Please design the front panel of the robot's lower body band, 100 a year, for outdoor use. It holds two marker lamps and shows the emblem between them.

Coordinates are from the ground at mid-wheelbase: x rear, y right, z up. The panel's inner face is x −490.5, and the sheet's thickness lies in front of it.

- Flank panels meet it along y/z ±201/337.5, ±220/327.5, ±202/294 and ±107/267, and above that on a line from ±201/337.5 back to x −473.5, y ±155, z 352.
- The lift-off cover's front wall has its inner face at x −476.5 and its lower edge at z 354. M4 screws come through it at y ±147, z 360, from outside; leave 1.5 mm of play.
- A sensor housing fills the cover's front between y −80 and 80, down to z 354.
- A sponge strip 3 mm wide, stuck to the panel, seals the lower edges of cover and housing.
- Lamps: M10 stems at y ±145, z 308, with nuts behind.
- A shelf at z 329 closes the dry electronics bay above it.

One piece of 1.5 mm aluminium 5052, laser-cut and folded, welds to both flanks without a visible frame.

The face is 440 mm wide and runs from z 267 to 337.5. Above it the sheet slopes back at about 40° to the horizontal, so water runs forward and off, and ends at z 352 just inside the cover's wall.

Only two short upstands continue from there, 45 mm long and 14 mm high, one behind each screw. The middle stays open for the sensor housing. Their outer faces lie 1.5 mm inside the cover. Each has a 5.4 mm hole for a clinch nut, drilled after welding so that it lines up.

The lamp stems get 10.2 mm holes. The emblem is made of cut-outs that reach no higher than z 327. They open under the shelf, so rain that enters them never reaches the electronics.

The model, in FreeCAD:

```python
"""Belt nose."""

import math
import FreeCAD as App
import Part
from FreeCAD import Vector

SIDES = (-1, 1)  # left, right
CLINCH_HOLE = 5.4
SKIN = 1.5
NOSE_X, CREASE_X = -476.5, -158
WALL_Y = 177  # the foot of the cover's side wall at CREASE_X
NOSE_TAPER = 0.06
CHEEK_Y = (103, 94)  # where the cover's front wall ends beside the sensor housing: y at its foot and at its top
RIM_SCREW_Z = 360
NOSE_SCREW_Y = 147
BELT_Y, BELT_Z, BELT_TOP_Z, BELT_FLANGE_Z = 220, 327.5, 352, 366
BELT_FRONT_X, BELT_NOSE_Z = -490.5, 337.5
BELT_LEAN, BELT_PLAY = 0.545, 1.5
FRONT_ARCH_Z = 294
CHIN_Y, CHIN_Z = 107, 267
EMBLEM = (((-14, 327), (14, 327), (0, 304)), ((20, 317), (28, 317), (19, 299), (11, 299)), ((-20, 317), (-28, 317), (-19, 299), (-11, 299)))
LAMP_Y, LAMP_Z = 145, 308
REACH = 3.2


def plate(points, direction):
    return Part.Face(Part.makePolygon([*points, points[0]])).extrude(direction)


def bend(x, y, z, width, axis_x):
    """A bend from an upright sheet at height z to the sloping facet."""
    strip = Part.Face(Part.makePolygon([
        Vector(x, y, z), Vector(x, y + width, z),
        Vector(x - SKIN, y + width, z), Vector(x - SKIN, y, z), Vector(x, y, z)]))
    return strip.revolve(Vector(axis_x, 0, z), Vector(0, 1, 0), math.degrees(angle))


def pierce(diameter, x, y, z):
    return Part.makeCylinder(diameter / 2, 2 * REACH, Vector(x - REACH, y, z), Vector(1, 0, 0))


def flip(corners):
    return [Vector(p.x, -p.y, p.z) for p in corners]


def whole(half):
    """A facet across the centre line, from its right half."""
    return [*half, *flip(half)[::-1]]


def flange(x):
    return Vector(x, WALL_Y - INSET + NOSE_TAPER * min(x - CREASE_X, 0), BELT_TOP_Z)


def skirt(x, z):
    return Vector(x, BELT_Y - BELT_LEAN * (BELT_Z - z), z)


INSET = SKIN + BELT_PLAY  # from the inner face of the cover's wall to that of the upstands
ledge_rise = (BELT_NOSE_Z - BELT_Z) / (BELT_TOP_Z - BELT_Z)
LEDGE_NOSE = Vector(BELT_FRONT_X, BELT_Y + (flange(CREASE_X).y - BELT_Y) * ledge_rise, BELT_NOSE_Z)
CHIN = [skirt(BELT_FRONT_X, FRONT_ARCH_Z), Vector(BELT_FRONT_X, CHIN_Y, CHIN_Z)]

corner = flange(NOSE_X + INSET)
run, rise = corner.x - LEDGE_NOSE.x, corner.z - LEDGE_NOSE.z
slope = math.hypot(run, rise)
angle = math.atan2(run, rise)

# how far the flats end before the fold lines, at an inside radius of one thickness
nose_back = SKIN * math.tan(angle / 2)
lip_back = 2 * SKIN * math.tan(angle / 2)

# front
belt_corner = skirt(BELT_FRONT_X, BELT_Z)
front_top = LEDGE_NOSE + (belt_corner - LEDGE_NOSE) * (nose_back / (BELT_NOSE_Z - BELT_Z))
front = plate(whole([front_top, belt_corner, *CHIN]), Vector(-SKIN, 0, 0))

# sloping facet
low = LEDGE_NOSE + (corner - LEDGE_NOSE) * (nose_back / slope)
high = LEDGE_NOSE + (corner - LEDGE_NOSE) * (1 - lip_back / slope)
ledge = plate(whole([low, high]), Vector(-math.cos(angle), 0, math.sin(angle)) * SKIN)
nose_bend = bend(BELT_FRONT_X, -low.y, BELT_NOSE_Z - nose_back, 2 * low.y, BELT_FRONT_X + SKIN)

# lips
lip_inner, lip_outer = CHEEK_Y[0] + 6, NOSE_SCREW_Y + 7
lip_width = lip_outer - lip_inner
lip_z = BELT_TOP_Z + lip_back
lips = []
for y in (-lip_outer, lip_inner):
    lips.append(Part.makeBox(SKIN, lip_width, BELT_FLANGE_Z - lip_z, Vector(corner.x - SKIN, y, lip_z)))
    lips.append(bend(corner.x, y, lip_z, lip_width, corner.x - 2 * SKIN))

piece = front.multiFuse([nose_bend, ledge, *lips]).removeSplitter()

cutters = [plate([Vector(BELT_FRONT_X + REACH, y, z) for y, z in shape], Vector(-2 * REACH, 0, 0)) for shape in EMBLEM]
cutters += [pierce(10.2, BELT_FRONT_X, s * LAMP_Y, LAMP_Z) for s in SIDES]
cutters += [pierce(CLINCH_HOLE, NOSE_X + INSET, s * NOSE_SCREW_Y, RIM_SCREW_Z) for s in SIDES]

result = piece.cut(cutters)
Part.show(result)
```
